One limp hind leg of a plush bear is sewn from two panels and stuffed with fibre. Design the upper one.

- The leg's axis leaves the trunk 57 mm above the bed, rising 3°. Seen from above, it points straight out sideways but for 5° toward the head.
- The trunk's side is closed flat there by an upright face about 150 mm wide and 110 mm high. The face looks 33° toward the rump, so the axis leaves it 38° off square. The leg is sewn round its edge and must meet it without a step.
- The lower panel joins in a plane along the leg's axis, tipped 40° so that the seam runs high on the inside of the leg.
- The sole should end 180 to 220 mm from the trunk, with the foot turned about 14° toward the rump.
- Claws and a sole seam are stitched on afterwards.
- The leg carries no load but its filling of about 90 g, and goes through the wash.
- Five a year.

Nothing loads this leg, so the panel is about shape and sewing. It is 1 mm stretch plush, cut flat, sewn to its partner inside out and turned.

The leg is only about 100 mm across, but the trunk's face is 150 mm wide. The panel therefore flares over its first 140 mm until its edge matches that face. A plain tube would leave a step.

The panel includes its half of the patch that closes the root. The leg can then be turned and stuffed through a gap of about 80 mm left in the long seam, closed by hand and sewn on whole, and the edge of that patch is rounded by 1 mm where its seam is turned.

The sole is about 197 mm out along the leg, closed by a dome 26 mm deep and about 101 mm wide. The 14° turn of the foot is spread over 90 mm round the ankle, which avoids a crease. The long edge follows the tipped seam plane.

The panel can't be cut as one flat piece: the cloth would have to turn square round the root's curved rim, and close over the sole, which it does only in deep pleats. It is therefore split into three flat pieces: the leg's side, the half patch, about 140 mm along its straight edge, and a half sole about 101 mm wide. The last two are sewn to the side round their curved edges. The patch's seam lies in the root's rounded edge, and the sole's draws the plush in to a groove 0.4 mm deep. The sole then stretches by about a fifth to form its dome. The lower panel's designer is asked for the same split at the same two rims, so that these seams meet at the long one.

The model, in FreeCAD:

```python
"""Left hind upper panel, as sewn from three flat pieces.

It is built about its long seam: z = 0 is the tipped seam plane, not the bed, and X runs out along the thigh.
The origin lies on the thigh's axis, 197 mm out from the trunk's face.
"""

import math
import FreeCAD as App
import Part
from FreeCAD import Vector

CLOTH = 1  # short-pile plush on a knit that stretches both ways
LEFT = -1
NECK_X = 474
TRUNK = [(4, -120, 120, -6, 122, (2.5, 3), 50), (95, -146, 146, -6, 134, (2.7, 3), 50), (170, -153, 153, -6, 135, (2.8, 3), 50),
         (280, -141, 141, -6, 131, (2.9, 3), 50), (360, -133, 133, -6, 127, (3, 3), 52), (412, -128, 128, -6, 124, (3.4, 3), 56),
         (446, -112, 112, -3, 122, (3.2, 2.7), 60), (NECK_X + 4, -66, 66, 6, 123, (2.5, 2.3), 64)]
RUMP_DEPTH = 78
HIP_AT, HIP_TURN = (84, 112), 123  # the right seam's plane; the left one is its mirror image
HIP_BLEND = 140
SEAM_LAP = 10  # a leg's form runs this far past its seam
HIND = [(-210, -55, 55, -50, 50, 2.2, 0), (-140, -50, 50, -50, 50, 2.1, 0), (-70, -49, 49, -49, 50, 2.2, 0), (0, -52, 52, -49, 54, 2.4, 0)]  # from the sole
SOLE_DEPTH, ANKLE, ANKLE_BLEND = 26, 85, 90
HIND_LAY = ((100, -110, 57), -85, 3)  # hip, heading, rise
FOOT_TURN, FOOT_SPLAY = 14, 50
HIND_SEAM_RISE = 40
SOLE_GROOVE = (0.8, 0.4)  # width and depth, where the half sole's seam draws the plush in


def heading(at, turn, rise=0):
    """A place whose X runs at that heading and rise."""
    return App.Placement(Vector(*at), App.Rotation(Vector(0, 0, 1), turn) * App.Rotation(Vector(0, 1, 0), -rise))


def rolled(angle):
    """A turn about X."""
    return App.Placement(Vector(), App.Rotation(Vector(1, 0, 0), angle))


def between(rows, x):
    """The row at x, on curves that pass through the given rows and never overshoot them."""
    rows = [(*r[:5], *(r[5] if isinstance(r[5], tuple) else (r[5], r[5])), r[6]) for r in rows]
    rates = [[(v - u) / (b[0] - a[0]) for u, v in zip(a, b)] for a, b in zip(rows, rows[1:])]
    slopes = [rates[0], *([2 * p * q / (p + q) if p * q > 0 else 0 for p, q in zip(a, b)] for a, b in zip(rates, rates[1:])), rates[-1]]
    k = max(i for i in range(len(rates)) if i == 0 or rows[i][0] <= x)
    h = rows[k + 1][0] - rows[k][0]
    t = (x - rows[k][0]) / h
    return [(1 + 2 * t) * (1 - t) ** 2 * a + t * (1 - t) ** 2 * h * p + t * t * (3 - 2 * t) * b + t * t * (t - 1) * h * q
            for a, b, p, q in zip(rows[k], rows[k + 1], slopes[k], slopes[k + 1])]


def rings_of(rows, start=0, end=0, step=10, around=24):
    """Rings of points round X through the rows, at even steps; start and end are the depths of domes."""
    first, last = rows[0][0], rows[-1][0]
    arcs = [math.radians(a) for a in range(6, 90, 2)]
    fine = [(first + start * (1 - math.cos(a)), math.sin(a)) for a in arcs if start]
    fine += [(first + start + (last - end - first - start) * k / 20, 1) for k in range(21)]
    fine += [(last - end * (1 - math.cos(a)), math.sin(a)) for a in arcs[::-1] if end]
    girth = sum(r[2] - r[1] + r[4] - r[3] for r in rows) / len(rows) / 4
    run = [0]
    for a, b in zip(fine, fine[1:]):
        run.append(run[-1] + math.hypot(b[0] - a[0], girth * (b[1] - a[1])))
    rings, count = [], round(run[-1] / step)
    for i in range(count + 1):
        reach = run[-1] * i / count
        k = min(sum(r <= reach for r in run) - 1, len(fine) - 2)
        t = (reach - run[k]) / (run[k + 1] - run[k])
        x, size = (a + (b - a) * t for a, b in zip(fine[k], fine[k + 1]))
        _, y0, y1, z0, z1, above, below, mid = between(rows, x)
        ring = []
        for c, s in ((math.cos(2 * math.pi * j / around), math.sin(2 * math.pi * j / around)) for j in range(around)):
            n, high = (above, z1 - mid) if s > 0 else (below, mid - z0)
            full = size * (abs(c) ** n + abs(s) ** n) ** (-1 / n)
            ring.append(Vector(x, (y0 + y1) / 2 + (y1 - y0) / 2 * c * full, mid + high * s * full))
        rings.append(ring)
    return rings


def middle(ring):
    return sum(ring, Vector()) / len(ring)


def inward(rings, wall):
    """The rings moved in by wall, square to the surface; the first and last stay flat."""
    out = []
    for i, ring in enumerate(rings):
        before, after = rings[max(i - 1, 0)], rings[min(i + 1, len(rings) - 1)]
        out.append([p - (ring[(k + 1) % len(ring)] - ring[k - 1]).cross(after[k] - before[k]).normalize() * wall for k, p in enumerate(ring)])
    for i in (0, -1):
        centre = middle(rings[i])
        normal = (rings[i][0] - centre).cross(rings[i][len(rings[i]) // 4] - centre).normalize()
        level = middle(out[i])
        out[i] = [p - normal * normal.dot(p - level) for p in out[i]]
    return out


def spline(points, start, end):
    """A cubic spline through the points at parameters 0, 1, 2..., with the given derivatives at its ends."""
    last = len(points) - 1
    rates, carry = [start], [0]
    for i in range(1, last):
        carry.append(1 / (4 - carry[-1]))
        rates.append(((points[i + 1] - points[i - 1]) * 3 - rates[-1]) * carry[-1])
    rates.append(end)
    for i in range(last - 1, 0, -1):
        rates[i] = rates[i] - rates[i + 1] * carry[i]
    poles = [points[0], points[0] + start / 3]
    poles += [(points[i] + rates[i] / 3) * 2 - points[i + 1] + rates[i + 1] / 3 for i in range(1, last)]
    poles += [points[-1] - end / 3, points[-1]]
    curve = Part.BSplineCurve()
    curve.buildFromPolesMultsKnots(poles, [4] + [1] * (last - 1) + [4], [float(k) for k in range(last + 1)], False, 3)
    return curve.toShape()


def loop(ring):
    """A smooth closed line through a ring's points, in four quarters."""
    quarter, twice = len(ring) // 4, ring + ring
    way = lambda k: ((twice[k + 1] - twice[k - 1]) * 8 - (twice[k + 2] - twice[k - 2])) / 12
    return Part.Wire([spline(twice[k:k + quarter + 1], way(k), way(k + quarter)) for k in range(0, len(ring), quarter)])


def hull(rings, wall=0):
    """The smooth solid through the rings, or the room inside a wall of that thickness."""
    return Part.makeLoft([loop(ring) for ring in (inward(rings, wall) if wall else rings)], True, False, False, 8)


def behind(solid, point, normal, by=0):
    """What lies behind the plane, moved back by that much."""
    front = Part.makeCylinder(600, 600, point - normal * by, normal)
    return max(solid.cut(front).Solids, key=lambda s: s.Volume)


def seam(at, turn, side):
    """The upright plane of a leg's seam, as a point and a normal that looks away from the trunk."""
    return Vector(at[0], side * at[1], 0), Vector(math.cos(math.radians(turn)), side * math.sin(math.radians(turn)), 0)


def placed(place, rings):
    return [[place.multVec(p) for p in ring] for ring in rings]


def bent(rings, first, second, at, over):
    """Straight rings that pass from the first place into the second, round x = at."""
    shares = [min(max((ring[0].x - at) / over + 0.5, 0), 1) for ring in rings]
    return [[p + (q - p) * (t * t * (3 - 2 * t)) for p, q in zip(a, b)] for a, b, t in zip(placed(first, rings), placed(second, rings), shares)]


HIP = seam(HIP_AT, HIP_TURN, LEFT)
THIGH = heading(*HIND_LAY) * heading((-HIND[0][0], 0, 0), 0)
FOOT = THIGH * heading((-ANKLE, 0, 0), LEFT * FOOT_TURN) * heading((ANKLE, 0, 0), 0) * rolled(LEFT * FOOT_SPLAY)
HIND_SEAM = THIGH * rolled(LEFT * HIND_SEAM_RISE)  # the plane of the leg's long seam


def sewn_on(rings, plane, blend):
    """A leg's rings, with the first ones flared so that the leg begins on its seam in the trunk."""
    point, normal = plane
    trunk = hull(rings_of(TRUNK, start=RUMP_DEPTH, step=13, around=32))
    sheet = Part.Face(Part.Wire(Part.makeCircle(400, point, normal)))
    rim = sheet.common(trunk).Faces[0].OuterWire
    line = rim.discretize(121)[:-1]
    centre, start = middle(line), middle(rings[0])
    along = (middle(rings[1]) - start).normalize()
    spokes = [((q - centre).normalize(), (q - centre).Length) for q in line]
    shifts = []
    for p in rings[0]:
        way = ((p - start) - along * ((p - start).dot(normal) / along.dot(normal))).normalize()
        near = [(math.exp(60 * (spoke.dot(way) - 1)), r) for spoke, r in spokes]
        shifts.append(centre + way * (sum(w * r for w, r in near) / sum(w for w, r in near)) - p)
    left = [1 - min((middle(ring) - start).Length / blend, 1) for ring in rings]
    flared = [[p + shift * share ** 2 for p, shift in zip(ring, shifts)] for ring, share in zip(rings, left)]
    return [[p - along * SEAM_LAP for p in flared[0]], *flared]


def closed(rings, plane, wall):
    """A stuffed leg, closed flat at its seam, with a round edge where the patch is sewn in."""
    point, normal = plane
    leg = behind(hull(rings, wall), point, -normal, by=wall)
    if wall:
        return leg
    root = min(leg.Faces, key=lambda f: abs((f.CenterOfMass - point).dot(normal)))
    return leg.makeFillet(CLOTH, root.Edges).Solids[0]


def panel(outside, inside, base):
    """Cloth between two forms, standing on the plane base; built about base."""
    up = base.Rotation.multVec(Vector(0, 0, 1))
    cloth = behind(outside, base.Base, -up).cut(inside)
    return cloth.transformed(base.inverse().toMatrix())


straight = rings_of(HIND, end=SOLE_DEPTH, step=8)
hind_rings = sewn_on(bent(straight, THIGH * rolled(LEFT * FOOT_SPLAY), FOOT, -ANKLE, ANKLE_BLEND), HIP, HIP_BLEND)

# The leg's side meets the half patch in the root's round edge, and the half sole in a groove
groove = Part.makeCylinder(80, SOLE_GROOVE[0], FOOT.multVec(Vector(-SOLE_DEPTH - SOLE_GROOVE[0] / 2, 0, 0)),
                           FOOT.Rotation.multVec(Vector(1, 0, 0)))
groove = groove.cut(hull(hind_rings, SOLE_GROOVE[1]))

result = panel(closed(hind_rings, HIP, 0).cut(groove), closed(hind_rings, HIP, CLOTH), HIND_SEAM)
Part.show(result)
```
